A robot's torso is two thin formed ABS shells, front and rear, with 2.7 mm walls. They have to be fixed to the mast without any screw showing in front. You are designing the rib that gives each shell its fixing points, one at each side of each shell.

The mast offers two steel lugs, 3 mm thick, lying on the plane of the seam. They are 26 mm high and end 78 mm from the middle. Their 5.5 mm holes are 68 mm from the middle, at heights of 945 and 1130 mm. The lugs are welded across the back of two 20 mm square uprights, whose outer sides are 55 mm from the middle. M5 screws come from behind and clamp both shells on the lugs.

Outside half width of the torso at the seam: 133 mm at height 920, 121 at 975, 130 at 1030, 143 at 1090 and 149 at 1145. Loads are the shells' own weight, under 2 kg, and hands pressing on a rear panel. 800 a year, ideally all alike.

The fixing points are about 50 to 80 mm inboard of the wall, so the rib is a strip along the shell with two ears that reach in to the lugs. Routed 6 mm ABS plate suits it: flat, cheap to vary, and easily bonded to the shell. A laser would melt and char the edges, and burning ABS gives off hydrogen cyanide.

It runs from 918 to 1162 mm. The long outer edge follows the inside of the wall and spreads the glue joint over 244 mm. Between the ears the strip is 17 to 20 mm wide, narrowest at the waist. The ears are 26 mm high at their tips and end 58 mm from the middle, 10 mm past the screws and 3 mm short of the uprights.

Both holes are 6.4 mm. In the front shell that is the size for an M5 heat-set insert; in the rear shell it passes the same M5 screw with play for the bonding. One shape therefore serves in all four places. Inner corners have a 6 mm radius, so that they do not start a crack.

The model, in OpenSCAD:

```openscad
/* Torso rib. Bonded into each half beside the seam; the same rib takes an M5 insert in front and passes its screw behind.

Drawn flat: x runs outward from the robot's middle, y upward from the rib's foot at height 918, z through the plate. */

$fn = 96;
eps = 0.01;

INSERT_HOLE = 6.4;  // M5 heat-set insert
SHEET = 3;
RING = 6;
SHELL_DRAFT = 3;
WAIST_Z = 900;
TORSO_SEAM = -20;
TORSO_WALL = 2.7;
NECK_R = 56;
NECK_TOP = 1341;
// height, half width, front, back, front exponent, back exponent
TORSO = [
    [WAIST_Z + 0.5, 134, -125, 88, 2.4, 2.95],
    [920, 133, -124, 85, 2.4, 2.75],
    [975, 121, -124, 73, 2.6, 2.5],
    [1030, 130, -136, 74, 2.9, 2.8],
    [1090, 143, -159, 80, 3.2, 3.2],
    [1145, 149, -171, 86, 3.4, 3.6],
    [1195, 150, -154, 90, 3.2, 3.8],
    [1232, 150, -114, 89, 2.8, 3.8],
    [1258, 145, -87, 82, 2.4, 3.4],
    [1274, 120, -79, 64, 2.1, 2.7],
    [1283, 74, -77, 44, 2.0, 2.1],
    [1301, NECK_R, TORSO_SEAM - NECK_R, TORSO_SEAM + NECK_R, 2.0, 2.0],
    [NECK_TOP, NECK_R, TORSO_SEAM - NECK_R, TORSO_SEAM + NECK_R, 2.0, 2.0]
];
RIB_LOW = 918;
RIB_HIGH = 1162;
RIB_W = 20;
RIB_IN = 58;
RIB_SCREW_X = 68;
RIB_SCREW_Z = [945, 1130];
RIB_FILLET = 6;

function unit(v) = v / norm(v);

// A cubic from a to b over a length h, with slopes p and q at its ends.
function cubic(t, h, a, b, p, q) =
    (1 + 2 * t) * pow(1 - t, 2) * a + t * pow(1 - t, 2) * h * p
    + t * t * (3 - 2 * t) * b + t * t * (t - 1) * h * q;

steps = [for (k = [0 : len(TORSO) - 2])
    let (d = TORSO[k + 1] - TORSO[k])
    norm([d[0], max(abs(d[1]), abs(d[2]), abs(d[3]))])];
rates = [for (k = [0 : len(steps) - 1]) (TORSO[k + 1] - TORSO[k]) / steps[k]];
slopes = [
    rates[0],
    for (k = [1 : len(rates) - 1])
        [for (i = [0 : 5])
            let (p = rates[k - 1][i], q = rates[k][i])
            p * q > 0 ? 2 * p * q / (p + q) : 0],
    rates[len(rates) - 1]
];
table_length = steps * [for (s = steps) 1];

function row_at(s, k = 0) =
    k < len(steps) - 1 && s > steps[k]
        ? row_at(s - steps[k], k + 1)
        : cubic(s / steps[k], steps[k], TORSO[k], TORSO[k + 1], slopes[k], slopes[k + 1]);

// The row at a fraction along the table, on curves that pass through its rows and never overshoot them.
function blend(along) = row_at(along * table_length);

function fraction_at(z, low = 0, high = 1, n = 30) =
    let (middle = (low + high) / 2)
    n == 0 ? low
    : blend(middle)[0] < z ? fraction_at(z, middle, high, n - 1)
    : fraction_at(z, low, middle, n - 1);

function on_surface(along, turn) =
    let (
        row = blend(along),
        depth = row[3] - TORSO_SEAM,
        n = row[5],
        c = cos(turn),
        s = sin(turn),
        r = pow(pow(c, n) + pow(s, n), -1 / n)
    )
    [(row[1] - depth * r * s * tan(SHELL_DRAFT)) * r * c, TORSO_SEAM + depth * r * s, row[0]];

// A point of the back of the shell, inset level under its surface; turn starts from 0 at the seam.
function skin_point(along, turn, inset) =
    let (
        across = on_surface(along, turn + 0.1) - on_surface(along, turn - 0.1),
        upward = on_surface(along + 0.001, turn) - on_surface(along - 0.001, turn),
        out = unit(cross(across, upward))
    )
    on_surface(along, turn) - [out[0], out[1], 0] / (1 - out[2] * out[2]) * inset;

edge = [for (k = [0 : 12])
    let (
        along = fraction_at(RIB_LOW + (RIB_HIGH - RIB_LOW) * k / 12),
        turn = atan((SHEET / 2 + RING) / (blend(along)[3] - TORSO_SEAM)),
        point = skin_point(along, turn, TORSO_WALL + 0.08)
    )
    [point[0], point[2] - RIB_LOW]];
last = len(edge) - 1;

// The outer edge is a smooth spline through the edge points.
chords = [for (k = [0 : last - 1]) norm(edge[k + 1] - edge[k])];
chord_slopes = [for (k = [0 : last - 1]) (edge[k + 1] - edge[k]) / chords[k]];

// Slope at the first of four points, on the cubic through them all.
function end_slope(p0, p1, p2, p3) =
    let (
        a = norm(p1 - p0),
        b = norm(p2 - p1),
        c = norm(p3 - p2),
        d0 = (p1 - p0) / a,
        d1 = (p2 - p1) / b,
        d2 = (p3 - p2) / c,
        e = (d1 - d0) / (a + b),
        f = ((d2 - d1) / (b + c) - e) / (a + b + c)
    )
    d0 - e * a + f * a * (a + b);

// Settles the slopes between the ends until the curvature is continuous.
function settle(m, n = 45) =
    n == 0 ? m : settle([
        m[0],
        for (k = [1 : last - 1])
            let (g = chords[k - 1], h = chords[k])
            (3 * (h * chord_slopes[k - 1] + g * chord_slopes[k]) - h * m[k - 1] - g * m[k + 1])
                / (2 * (g + h)),
        m[last]
    ], n - 1);

tangents = settle([
    end_slope(edge[0], edge[1], edge[2], edge[3]),
    for (k = [1 : last - 1]) chord_slopes[k],
    -end_slope(edge[last], edge[last - 1], edge[last - 2], edge[last - 3])
]);

edge_pieces = 12;
outer = [
    for (k = [0 : last - 1], i = [0 : edge_pieces - 1])
        cubic(i / edge_pieces, chords[k], edge[k], edge[k + 1], tangents[k], tangents[k + 1]),
    edge[last]
];

low = RIB_SCREW_Z[0] - RIB_LOW;
high = RIB_SCREW_Z[1] - RIB_LOW;
inner = [for (k = [2, 5, 10]) edge[k][0] - RIB_W];
corners = [
    edge[last],
    [RIB_IN, high + 13],
    [RIB_IN, high - 13],
    [inner[2], high - 20],
    [inner[1], edge[5][1]],
    [inner[0], low + 20],
    [RIB_IN, low + 13],
    [RIB_IN, low - 13],
    edge[0]
];

// Arc that rounds the corner b between its neighbours a and c.
function fillet(a, b, c, r) =
    let (
        u = unit(a - b),
        v = unit(c - b),
        half = acos(u * v) / 2,
        middle = unit(u + v),
        side = unit(u - v),
        centre = b + middle * r / sin(half),
        sweep = 90 - half,
        n = max(2, ceil($fn * sweep / 180))
    )
    [for (i = [0 : n])
        let (t = sweep * (1 - 2 * i / n))
        centre + r * (side * sin(t) - middle * cos(t))];

module outline() {
    polygon(concat(outer, [
        for (k = [1 : len(corners) - 2])
            each fillet(corners[k - 1], corners[k], corners[k + 1], RIB_FILLET)
    ]));
}

// Round holes through the plate.
module holes(places, diameter) {
    for (p = places)
        translate([p[0], p[1], -eps])
            cylinder(d = diameter, h = RING + 2 * eps);
}

module rib() {
    difference() {
        linear_extrude(height = RING)
            outline();
        holes([[RIB_SCREW_X, low], [RIB_SCREW_X, high]], INSERT_HOLE);
    }
}

rib();
```
